Oil at up to 210 bar and 5 L/min must pass between two hydraulic cylinders that lie side by side on a boom. Take the seat in the left cylinder's rear port as datum; that port faces forward. The other port faces backward, with its seat 939 mm ahead, 56 mm to the right and at the same height. Both take 10 mm tube, 12 mm deep. The two ports travel together, so nothing flexes between them. A fixed elbow on the right, 94 mm behind the second port when the boom is in, reaches to 8 mm below the port axis, and slides away backward as the boom extends. 60 a year, outdoors.

Since the ports never move against each other, a rigid pipe does the job and outlasts a hose. I bend it from 10 x 1.5 mm steel tube. At 210 bar the wall sees 21 x 10 / (2 x 1.5) = 70 MPa, and 5 L/min through the 7 mm bore flows at about 2.2 m/s.

The pipe runs straight forward for 877 mm above the left cylinder, then crosses to the right and goes on 62 mm to its port. Crossing this late keeps it ahead of the fixed elbow at every stroke. A pipe that crossed early would run above that elbow with only 3 mm between them.

Both bends have a 15 mm centre-line radius, with 26 mm of straight tube between them. Straight ends leave room for the fittings' nuts.

CAD program (FreeCAD, mm):

```python
"""Feed pipe. x runs forward, y to the left and z up; the seat in the left cylinder's rear port lies at (295, 28, 180)."""

import math
import FreeCAD as App
import Part
from FreeCAD import Vector

TELE_Y = 28
SOCKET = 12
PIPE_D, PIPE_WALL, PIPE_R, FEED_V = 10, 1.5, 15, 180
FEED_PORTS = (295, 1222)
points = [
    Vector(FEED_PORTS[0], TELE_Y, FEED_V),
    Vector(FEED_PORTS[1] - 50, TELE_Y, FEED_V),
    Vector(FEED_PORTS[1] - 50, -TELE_Y, FEED_V),
    Vector(FEED_PORTS[1] + SOCKET, -TELE_Y, FEED_V),
]
d = PIPE_D
wall = PIPE_WALL

# Straight runs joined by bends at the square corners
edges = []
start = points[0]
for before, corner, after in zip(points, points[1:], points[2:]):
    u = (before - corner).normalize()
    v = (after - corner).normalize()
    bend_start = corner + u * PIPE_R
    bend_mid = corner + (u + v) * (PIPE_R * (1 - math.sqrt(0.5)))
    bend_end = corner + v * PIPE_R
    edges.append(Part.LineSegment(start, bend_start).toShape())
    edges.append(Part.Arc(bend_start, bend_mid, bend_end).toShape())
    start = bend_end
edges.append(Part.LineSegment(start, points[-1]).toShape())
path = Part.Wire(edges)


def sweep(radius):
    profile = Part.Wire([Part.makeCircle(radius, points[0], points[1] - points[0])])
    return path.makePipeShell([profile], True, False)


line = sweep(d / 2).cut(sweep(d / 2 - wall))

result = line
Part.show(result)
```
